- Frame of a small round indoor robot; 4,000 a year.
- Datum: the deck's centre, x rearward, y sideways, z up from the ground.
- Two gearmotors, 22.5 high, their edges rounded 0.7, are held at their flat outer faces, y ±49.5; shafts at x 8, z 32.5. Behind each shaft: a 4 mm peg at 11.25; two M3 screws at 20.5, 8.75 above and below; a lug 6 high and 0.7 proud at 30.8 to 34. An 8 mm bearing ring round the shaft stands 1.2 proud.
- Wheels 65 x 26, centred at y ±67.
- Ball caster, bolted underneath at z 19: M3 at x -68, y ±20.
- Cell holder on top of the floor: M3 at x -51.5, y ±29.5.
- Flat deck, underside z 72: M3 at y ±44.5, x 37 and -14.5 to -11.5.
- Loads: 4.4 N per wheel, 4 N at the caster.
- Stay within 90 mm of the datum in plan. Users add M3 brackets.

One folded piece can hold both shafts, the caster and the deck without brackets. I use 1.5 mm 5052-H32, which bends at a 1.5 mm inside radius. The blank is laser cut and gets four bends: the two 12 mm flanges first, then the walls.

The caster bends the floor most just ahead of the walls: 4 N x 34 mm over a 92 mm width is about 4 MPa, so slots and openings are affordable.

The floor is cut away for 84 mm beside each wall, which leaves the tyres about 11 mm at each end. Slots 2 mm wide relieve the ends of the floor bends. A 15 mm hole clears each bearing ring, a 4.4 mm hole takes the peg and a notched window clears the lug.

The lower motor holes, and the spare ones level with them, begin 0.05 mm above the bend, so they are drilled after bending, from a jig in the upper ones. One 56 mm slot in each flange takes both deck screws. It starts 1.8 mm from the flange's bend, and bending would pull it out of shape at less than two thicknesses, 3 mm, so it is milled after bending.

CAD program (FreeCAD, mm):

```python
"""Base; z = 0 is the underside of its floor, 19 mm above the ground."""

import math
import FreeCAD as App
import Part
from FreeCAD import Vector

SHEET, BEND_R = 1.5, 1.5
M3_HOLE = 3.4
TYRE_D = 65
AXLE_X, AXLE_Z = 8, TYRE_D / 2
FLOOR_Z, BASE_H, BASE_W = 19, 53, 102  # underside of the base, its height and its width over the walls
DECK_SCREW_Y = 44.5
BASE_X, BASE_D, RECESS_X, RECESS_W = -1.5, 165, 71, 59
NOSE_TIP_R, EAR_TIP_R = 5, 1
WALL_L, RELIEF_W = 80, 2
RELIEF_PAST = 1  # the reliefs reach past the bend
BASE_ARCS = [(76.5, 120.5, 19), (76.5, 144.5, 20), (75.3, 24, 15)]  # radius, start angle, arc; on both sides
TAIL_ARC_R, TAIL_ARC = 61.5, 63
OPENING_X, OPENING_Y, OPENING = 12, 27.8, (57.5, 23.5)
SPARE_HOLES = [(-25, 22.3), (47.5, 25.3), (62, 25.3)]
FLANGE_W, FLANGE_CORNER, FLANGE_SLOT_X, FLANGE_SLOT_L = 12, 5, 11, 56
HUB_HOLE, PEG_HOLE = 15, 4.4
WALL_SPARES = [(-8.7, 8.75, M3_HOLE), (-15, 4.8, 5)]  # from the axle: along, up and down, diameter
HOOK_WINDOW_X, HOOK_WINDOW, HOOK_NOTCH = 34, (5.4, 14.5), (3.8, 7)
CASTER_X, CASTER_HOLES, CASTER_HOLE, CASTER_OPENING = -68, 40, 4.5, 28
MOUNT_X = 20.5
MOUNT_Y = 8.75
MODULE = 0.5
THIRD_PINION, OUTPUT_WHEEL = (14, 0.2), (31, -0.2)
PIN_X = MODULE * (THIRD_PINION[0] + OUTPUT_WHEEL[0]) / 2
TRAY_X = -51.5
TRAY_SCREW_Y = 29.5


def both_sides(points):
    return [(x, side * y) for x, y in points for side in (1, -1)]


def prism(edges, height):
    return Part.Face(Part.Wire(edges)).extrude(Vector(0, 0, height))


def line(start, end):
    return Part.LineSegment(start, end).toShape()


def arc(start, middle, end):
    return Part.Arc(start, middle, end).toShape()


def slot(length, width, height):
    """A slot along x, centred on the origin; length is overall."""
    r = width / 2
    c = length / 2 - r
    return prism([
        line(Vector(-c, -r, 0), Vector(c, -r, 0)),
        arc(Vector(c, -r, 0), Vector(c + r, 0, 0), Vector(c, r, 0)),
        line(Vector(c, r, 0), Vector(-c, r, 0)),
        arc(Vector(-c, r, 0), Vector(-c - r, 0, 0), Vector(-c, -r, 0)),
    ], height)


def arc_slot(radius, start, size, width, height):
    """A slot along an arc about the origin, with round ends."""
    r = width / 2
    a, b = math.radians(start), math.radians(start + size)

    def polar(distance, angle):
        return Vector(distance * math.cos(angle), distance * math.sin(angle), 0)

    start_tip = polar(radius, a) - polar(r, a + math.pi / 2)
    end_tip = polar(radius, b) + polar(r, b + math.pi / 2)
    return prism([
        arc(polar(radius + r, a), polar(radius + r, (a + b) / 2), polar(radius + r, b)),
        arc(polar(radius + r, b), end_tip, polar(radius - r, b)),
        arc(polar(radius - r, b), polar(radius - r, (a + b) / 2), polar(radius - r, a)),
        arc(polar(radius - r, a), start_tip, polar(radius + r, a)),
    ], height)


def rounded_box(length, width, height, radius, corner):
    box = Part.makeBox(length, width, height, corner)
    return box.makeFillet(radius, [e for e in box.Edges if e.BoundBox.ZLength > height / 2])


BEND_OUT = BEND_R + SHEET
FLOOR_Y = BASE_W / 2 - BEND_OUT  # where the floor starts to bend


def floor_tips(floor):
    """The upright edges on the rim of the floor."""
    return [e for e in floor.Edges if e.BoundBox.ZLength > SHEET / 2
            and math.hypot(e.CenterOfMass.x - BASE_X, e.CenterOfMass.y) > BASE_D / 2 - 0.1
            and abs(e.CenterOfMass.y) > 1]


def make_floor():
    floor = Part.makeCylinder(BASE_D / 2, SHEET, Vector(BASE_X, 0, 0))
    bay_l = WALL_L + 2 * RELIEF_W
    floor = floor.cut([
        # wheel bays
        Part.makeBox(bay_l, BASE_D, 3 * SHEET, Vector(AXLE_X - bay_l / 2, FLOOR_Y, -SHEET)),
        Part.makeBox(bay_l, BASE_D, 3 * SHEET, Vector(AXLE_X - bay_l / 2, -FLOOR_Y - BASE_D, -SHEET)),
        Part.makeBox(BASE_D, RECESS_W, 3 * SHEET, Vector(RECESS_X, -RECESS_W / 2, -SHEET)),
    ])
    floor = floor.makeFillet(NOSE_TIP_R, [e for e in floor_tips(floor) if e.CenterOfMass.x < 0])
    floor = floor.makeFillet(EAR_TIP_R, [e for e in floor_tips(floor) if e.CenterOfMass.x > 0])

    cuts = []
    relief = slot(2 * RELIEF_PAST + RELIEF_W, RELIEF_W, SHEET).rotated(Vector(0, 0, 0), Vector(0, 0, 1), 90)
    for end in (1, -1):
        for x, y in both_sides([(AXLE_X + end * (WALL_L + RELIEF_W) / 2, FLOOR_Y)]):
            cuts.append(relief.translated(Vector(x, y, 0)))
    arcs = [(TAIL_ARC_R, -TAIL_ARC / 2, TAIL_ARC)]
    for radius, start, size in BASE_ARCS:
        arcs += [(radius, start, size), (radius, -start - size, size)]
    for radius, start, size in arcs:
        cuts.append(arc_slot(radius, start, size, M3_HOLE, SHEET).translated(Vector(BASE_X, 0, 0)))
    for x, y in both_sides([(OPENING_X, OPENING_Y)]):
        cuts.append(slot(*OPENING, SHEET).translated(Vector(x, y, 0)))
    for x, y in both_sides([*SPARE_HOLES, (TRAY_X, TRAY_SCREW_Y)]):
        cuts.append(Part.makeCylinder(M3_HOLE / 2, SHEET, Vector(x, y, 0)))
    cuts.append(Part.makeCylinder(CASTER_OPENING / 2, SHEET, Vector(CASTER_X, 0, 0)))
    for x, y in both_sides([(CASTER_X, CASTER_HOLES / 2)]):
        cuts.append(Part.makeCylinder(CASTER_HOLE / 2, SHEET, Vector(x, y, 0)))
    return floor.cut(cuts)


def wall_holes():
    """The openings of a wall, about the axle."""
    holes = [
        Part.makeCylinder(HUB_HOLE / 2, BASE_W),
        Part.makeCylinder(PEG_HOLE / 2, BASE_W, Vector(PIN_X, 0, 0)),
    ]
    for along, up, diameter in [(MOUNT_X, MOUNT_Y, M3_HOLE), *WALL_SPARES]:
        for x, y in both_sides([(along, up)]):
            holes.append(Part.makeCylinder(diameter / 2, BASE_W, Vector(x, y, 0)))
    length, width = HOOK_WINDOW
    holes.append(rounded_box(length, width, BASE_W, 2.2, Vector(HOOK_WINDOW_X - length / 2, -width / 2, 0)))
    length, width = HOOK_NOTCH
    holes.append(rounded_box(length, width, BASE_W, 0.8, Vector(HOOK_WINDOW_X - length, -width / 2, 0)))
    return holes


def flange_cuts():
    """The slot and the two cut corners of a top flange."""
    z = BASE_H / 2
    cuts = [slot(FLANGE_SLOT_L, M3_HOLE, BASE_H).translated(Vector(FLANGE_SLOT_X, DECK_SCREW_Y, z))]
    y = BASE_W / 2 - FLANGE_W
    for x in (AXLE_X - WALL_L / 2, AXLE_X + WALL_L / 2):
        corner = Part.makePolygon([
            Vector(x + FLANGE_CORNER, y, z),
            Vector(x, y + FLANGE_CORNER, z),
            Vector(x - FLANGE_CORNER, y, z),
            Vector(x, y - FLANGE_CORNER, z),
            Vector(x + FLANGE_CORNER, y, z),
        ])
        cuts.append(Part.Face(corner).extrude(Vector(0, 0, BASE_H)))
    return cuts


def make_wall():
    """The wall on the +y side, with its bend and its top flange."""
    def at(y, z):
        return Vector(AXLE_X - WALL_L / 2, y, z)

    outer, inner = BASE_W / 2, BASE_W / 2 - SHEET
    edge = BASE_W / 2 - FLANGE_W
    low, high = BEND_OUT, BASE_H - BEND_OUT  # centres of the bends
    out_45, in_45 = BEND_OUT * math.sqrt(0.5), BEND_R * math.sqrt(0.5)
    profile = Part.Wire([
        arc(at(FLOOR_Y, 0), at(FLOOR_Y + out_45, low - out_45), at(outer, low)),
        line(at(outer, low), at(outer, high)),
        arc(at(outer, high), at(FLOOR_Y + out_45, high + out_45), at(FLOOR_Y, BASE_H)),
        line(at(FLOOR_Y, BASE_H), at(edge, BASE_H)),
        line(at(edge, BASE_H), at(edge, BASE_H - SHEET)),
        line(at(edge, BASE_H - SHEET), at(FLOOR_Y, BASE_H - SHEET)),
        arc(at(FLOOR_Y, BASE_H - SHEET), at(FLOOR_Y + in_45, high + in_45), at(inner, high)),
        line(at(inner, high), at(inner, low)),
        arc(at(inner, low), at(FLOOR_Y + in_45, low - in_45), at(FLOOR_Y, SHEET)),
        line(at(FLOOR_Y, SHEET), at(FLOOR_Y, 0)),
    ])
    wall = Part.Face(profile).extrude(Vector(WALL_L, 0, 0))
    axle = App.Placement(Vector(AXLE_X, BASE_W, AXLE_Z - FLOOR_Z), App.Rotation(Vector(1, 0, 0), 90))
    wall = wall.cut([hole.transformed(axle.toMatrix()) for hole in wall_holes()])
    return wall.cut(flange_cuts())


wall = make_wall()
base = make_floor().fuse([wall, wall.mirror(Vector(0, 0, 0), Vector(0, 1, 0))])

result = base.removeSplitter()
Part.show(result)
```
